Design the floor and outer wall of a mower's battery box, 300 a year. Take x outward from the box's well-side face, y from its middle and z from the ground. The underside rests at z 262 on two ledges beyond y = ±286. A separate well-side wall fills x 0 to 2, and separate end walls begin at y = ±314.5. The outside face is at x 203 and the lid's joint at z 447. Five batteries of 6.2 kg stand in a row 385 wide and 181 deep, under a strap held by M6 bolts at x 101.5, y ±216.5. Two lid hinges need M5 fixings at z 435, 22.5 mm each side of y = ±269. Expect rain, hosing and jolts of 3 g.

Making floor and outer wall in one piece puts a bend, not a seam, along the lowest outside edge, where water would collect. It is 2 mm DC01, laser-cut with all its holes and folded once to a 2 mm inside radius. The well-side and end walls are then welded on.

The batteries stand between the ledges, so the upright walls work as deep beams and the floor only spans 199 mm from wall to wall. At 3 g they press with 912 N. Over their 385 mm that bends the floor to about 96 MPa, so 2 mm is enough without ribs.

Four 6 mm drain holes sit near the corners, outside the battery row. The hinge holes are 6.4 mm, for pressed-in M5 nuts, so that the hinges can be bolted on from outside with the lid shut.

CAD program (CadQuery, mm):

```python
"""Battery box."""

import cadquery as cq

SIDES = (-1, 1)  # left, right
CLEAR = {3: 3.4, 4: 4.5, 5: 5.5, 6: 6.6, 8: 9, 10: 11, 12: 13.5}  # clearance holes
BAY_HALF = 318  # half the width between the side plates
BOX_SHIM_T = 1.5
BOX_HALF = BAY_HALF - BOX_SHIM_T
SHEET = 2
BOX_L = 203
BOX_FLOOR = 262
SEAM = 447
LID_GAP = 2
DRAIN_HOLE = 6
DRAINS = (170, 560)
HINGE_Y = 269
HINGE_BOLTS = (45, 26)
HINGE_Z = SEAM + LID_GAP / 2
CLINCH_HOLE = 6.4
BATTERY = (181, 77, 170)
STRAP_BOLT_Y = 2.5 * BATTERY[1] + 24


def box_wrapper():
    """Floor and outer wall in one."""
    bend = 2 * SHEET  # outside radius
    box = (
        cq.Workplane("XZ")
        .moveTo(SHEET, BOX_FLOOR)
        .lineTo(BOX_L - bend, BOX_FLOOR)
        .tangentArcPoint((BOX_L, BOX_FLOOR + bend), relative=False)
        .lineTo(BOX_L, SEAM)
        .lineTo(BOX_L - SHEET, SEAM)
        .lineTo(BOX_L - SHEET, BOX_FLOOR + bend)
        .tangentArcPoint((BOX_L - bend, BOX_FLOOR + SHEET), relative=False)
        .lineTo(SHEET, BOX_FLOOR + SHEET)
        .close()
        .extrude(BOX_HALF - SHEET, both=True)
    )
    hinge_holes = (
        cq.Workplane("YZ", origin=(BOX_L, 0, 0))
        .pushPoints([(s * HINGE_Y + k * HINGE_BOLTS[0] / 2, HINGE_Z - HINGE_BOLTS[1] / 2) for s in SIDES for k in SIDES])
        .circle(CLINCH_HOLE / 2)
        .extrude(5, both=True)
    )
    drains = (
        cq.Workplane("XY", origin=(BOX_L / 2, 0, BOX_FLOOR))
        .rarray(*DRAINS, 2, 2)
        .circle(DRAIN_HOLE / 2)
        .extrude(5, both=True)
    )
    return box.cut(hinge_holes).cut(drains)


strap_holes = (
    cq.Workplane("XY", origin=(BOX_L / 2, 0, BOX_FLOOR))
    .pushPoints([(0, s * STRAP_BOLT_Y) for s in SIDES])
    .circle(CLEAR[6] / 2)
    .extrude(5, both=True)
)

result = box_wrapper().cut(strap_holes)
```
